- Three of these hold a fixed plate at its distance from the magnet of a spring-applied motor brake, and guide the moving armature between them.
- Datum: the magnet's pole face. From there come a 0.2 mm air gap, a 3.3 mm armature, a 3.0 mm friction disc, then the plate.
- An M2.5 screw runs through each, on a 46 mm circle, and clamps plate to magnet.
- The friction disc turns inside, 41.4 mm across. The magnet's rim is 51 mm across.
- The armature is notched to suit, with 0.2 mm of play. It slides 0.2 mm and pushes sideways with about 14 N on each.
- The magnet's field passes through the armature close by and must not pull it sideways.
- 60,000 a year.

The length decides the air gap, so it is the one size that matters: 0.2 + 3.3 + 3.0 = 6.5 mm. The piece is a plain sleeve, turned and parted from tube, then ground to length.

The bore is 2.7 mm, an easy fit on the M2.5 screw. Outside I take 4 mm. The inner edge then lies at radius 21, 0.3 mm clear of the friction disc, and the outer edge at 25, still on the magnet's rim. The wall is 0.65 mm, ample for 14 N.

The sleeve stands on a pole of the magnet. Plain steel would carry flux there and draw the armature against its side, where it would rub. Stainless 303 is practically non-magnetic and turns well. The outer edge at one end has a 0.2 mm chamfer.

CAD program (CadQuery, mm):

```python
"""Brake spacer."""

import cadquery as cq

AIR_GAP = 0.2
ARMATURE_T = 3.3
DISC_T = 3
SPACER_D = 4
SPACER_BORE = 2.7
SPACER_EDGE = 0.2
SPACER_L = AIR_GAP + ARMATURE_T + DISC_T

result = (
    cq.Workplane("XY")
    .circle(SPACER_D / 2)
    .circle(SPACER_BORE / 2)
    .extrude(SPACER_L)
    .faces(">Z")
    .edges(cq.selectors.RadiusNthSelector(-1))
    .chamfer(SPACER_EDGE)
)
```
